A small repeller electrode needs support from below and its 463 V supply. Both come from one pin of the plug. Datum: beam axis, and the top of that pin.

- Pin: 430 stainless steel, 2.38 mm in diameter, upright at x = -8.06, y = 3.34, with a 0.3 mm chamfer at its top.
- Repeller: a flat 304L underside, 7.5 mm across, centred on the axis at height 2.04. An insulating ring already centres it sideways.
- The stay is fixed to the repeller first. The pair then passes through a round opening of 16.8 mm on the same axis, and the pin joint is made last, from the side.
- Load: repeller and ring weigh 1.4 g; a 30 g knock makes that 0.4 N.
- Ultra-clean vacuum, 150 °C bake; no solder.
- 600 a year.

One bent wire does both jobs, and 304L welds to the repeller and to the pin. The wire is 1 mm thick. The knock gives 0.4 N x 7.7 mm = 3.1 N·mm at the bend, or about 32 MPa, so it will not sag.

A level arm runs under the repeller to the beam axis, which gives 3.75 mm of contact to weld. The other leg turns down beside the pin and overlaps it by 3 mm, chamfer included. As the leg lies against the pin's side, its height can settle before the weld is made, and the repeller is not forced out of its ring.

The leg touches the pin on the side nearer the axis. Its outermost point is then about 8.2 mm from the axis, inside the opening's 8.4 mm. The bend has a centre-line radius of 1.5 mm.

CAD program (build123d, mm):

```python
"""Repeller stay. The origin is on the beam axis, 28.6 below the top of the pin; Z points up to the repeller."""

from build123d import *

PIN_D = 2.38
PIN_CIRCLE = 17.45
PIN_STEP = 45
PIN_OUT = 11.1
SHORT_PIN = 25.5
PIN_ANGLE = {n: -90 + (n - 0.5) * PIN_STEP for n in range(1, 9)}
POST_L = 14.2
ANODE_H = 9.6
RING_H = 2.6
RING_SEAT = 1.2
RING_PLAY = 0.1  # play left above the anode, the electrode over the repeller, for growth when hot
REPELLER_FOOT_T = 0.8
STAY_WIRE = 1
STAY_LAP = 3
REPELLER_STAY_ANGLE = -70
DISC_T = 2.3
NECK_H = 2.2
SPACER_H = 3
PLATE_T = 0.76
WASHER_T = 1.2
PIN_Z = POST_L - PIN_OUT
CARRIER_Z = 53.4
PLATE_Z = CARRIER_Z - WASHER_T - PLATE_T
HEX_Z = PLATE_Z - SPACER_H
DISC_Z = HEX_Z - DISC_T
RING_Z = DISC_Z - NECK_H - RING_PLAY - RING_H
ANODE_Z = RING_Z + RING_SEAT - ANODE_H
REPELLER_Z = ANODE_Z + RING_SEAT - RING_H
WIRE_BEND = 1.5


def polar(radius, angle, z=0):
    return Vector(radius, 0, z).rotate(Axis.Z, angle)


def pin_at(n, z=0):
    return polar(PIN_CIRCLE / 2, PIN_ANGLE[n], z)


def at_height(point, z):
    return Vector(point.X, point.Y, z)


REPELLER_KNEE = pin_at(6, REPELLER_Z - REPELLER_FOOT_T - STAY_WIRE / 2) + polar((PIN_D + STAY_WIRE) / 2, REPELLER_STAY_ANGLE)
REPELLER_STAY = [at_height(REPELLER_KNEE, PIN_Z + SHORT_PIN - STAY_LAP), REPELLER_KNEE, Vector(0, 0, REPELLER_KNEE.Z)]


def round_wire(path, d):
    with BuildPart() as wire:
        with BuildSketch(Plane(path @ 0, z_dir=path % 0)):
            Circle(d / 2)
        sweep(path=path)
    return wire.part


points = REPELLER_STAY
d = STAY_WIRE

with BuildLine() as path:
    FilletPolyline(*points, radius=WIRE_BEND * d)

result = round_wire(path.wire(), d)
```
